- Leads wires through the hollow motor shaft of a robot joint, and turns an encoder ring with the joint's output.
- Datum: the tube's output end, z = 0.
- Sits in an 8 mm flange bore at z = 0 to 6 and must turn with it; O-ring 8 × 2 at z = 6 to 8.6.
- The shaft turns round it at up to 2,500 rpm: grease seal for 8 mm at z = 39 to 42, dry plain bush of 8 mm at z = 121 to 127. Shaft bore between them 9 mm.
- Encoder ring, 8 mm bore, held by two M2 set screws at z = 133.
- Must pass a circuit board whose top is at z = 136.9, through an 11 mm hole.
- Inside: two wires of 2 mm and two of 0.9 mm, twisting up to 175° each way, with a plastic bush in each end.
- 6,000 a year.

Seal and bush run on this tube at about 1 m/s (π × 8 mm × 2,500 / 60 s), so its outside is a bearing journal. It is centreless ground to 7.95 mm, which leaves 0.05 mm of play in the bush.

Stainless steel 304 doesn't rust under the seal, and drawn tube already has a smooth bore for the wires. Aluminium would wear sooner under the lip.

The bore is 6.5 mm. That leaves a wall of 0.73 mm, and room for the end bushes and the four wires, which together need about 4.2 mm.

The length is 137.4 mm, so the end stands 0.5 mm above the board and no wire rubs on the board's edge. There are no steps, threads or cross holes: flange and bushes are bonded and the encoder ring is clamped. The tube therefore needs only sawing, deburring and grinding.

The model, in FreeCAD:

```python
"""Large cable tube."""

import FreeCAD as App
import Part
from FreeCAD import Vector

STANDOFF_H = 20
BOARD_T = 1.6
SEAL_W, WAVE_H, SHOULDER_T = 4, 1.2, 1
MAGNET_OVERHANG = 2
TUBE_D, TUBE_BORE, TUBE_PLAY = 8, 6.5, 0.05  # ground, for it is the journal of steady bush and tube seal
BUSH_T = 1.2


class Joint:
    """The sizes of a joint module: (large, wrist). Its origin is where the axis z meets the side branch x; the output looks to -z."""

    def __init__(j, name):
        def pick(large, wrist):
            return large if name == "Large" else wrist

        # Housing and cap
        j.nose_z = pick(-59, -43.5)
        j.gap = pick(13, 11)  # black, between two housings
        # Keyhole coupling
        j.recess = 4
        j.flange_t = 5.5
        j.spanner_gap = pick(5.5, 4)  # washer and head, a turn loose
        j.face_z = j.nose_z - j.gap - j.recess
        # Output bearing
        j.cross_w = pick(17, 11)
        j.cross_z = j.face_z + j.flange_t + j.spanner_gap
        # Strain wave reducer
        j.spline_w = pick(14, 6.5)
        j.cup_l = pick(23.8, 21.4)
        j.cup_z = j.cross_z + j.cross_w
        j.spline_z = j.cup_z + j.cup_l
        j.front_z = j.spline_z + j.spline_w
        # Motor and its bearings
        j.ball_w = pick(7, 5)
        j.stack = pick(23, 14)
        j.ball_z = j.front_z + SEAL_W + SHOULDER_T
        j.rotor_z = j.ball_z + j.ball_w + 1.5
        j.stack_z = j.rotor_z + MAGNET_OVERHANG
        j.sleeve_z = j.stack_z + j.stack + MAGNET_OVERHANG
        j.rear_z = j.sleeve_z + 1
        # Carrier and board
        j.carrier_z = j.rear_z + j.ball_w + WAVE_H + SHOULDER_T
        j.board_z = j.carrier_z + STANDOFF_H
        j.tube_z = j.face_z + BUSH_T
        j.tube_l = j.board_z + BOARD_T + 0.5 - j.tube_z


LARGE = Joint("Large")
j = LARGE

part = Part.makeCylinder((TUBE_D - TUBE_PLAY) / 2, j.tube_l)
part = part.cut(Part.makeCylinder(TUBE_BORE / 2, j.tube_l + 2, Vector(0, 0, -1)))

result = part
Part.show(result)
```
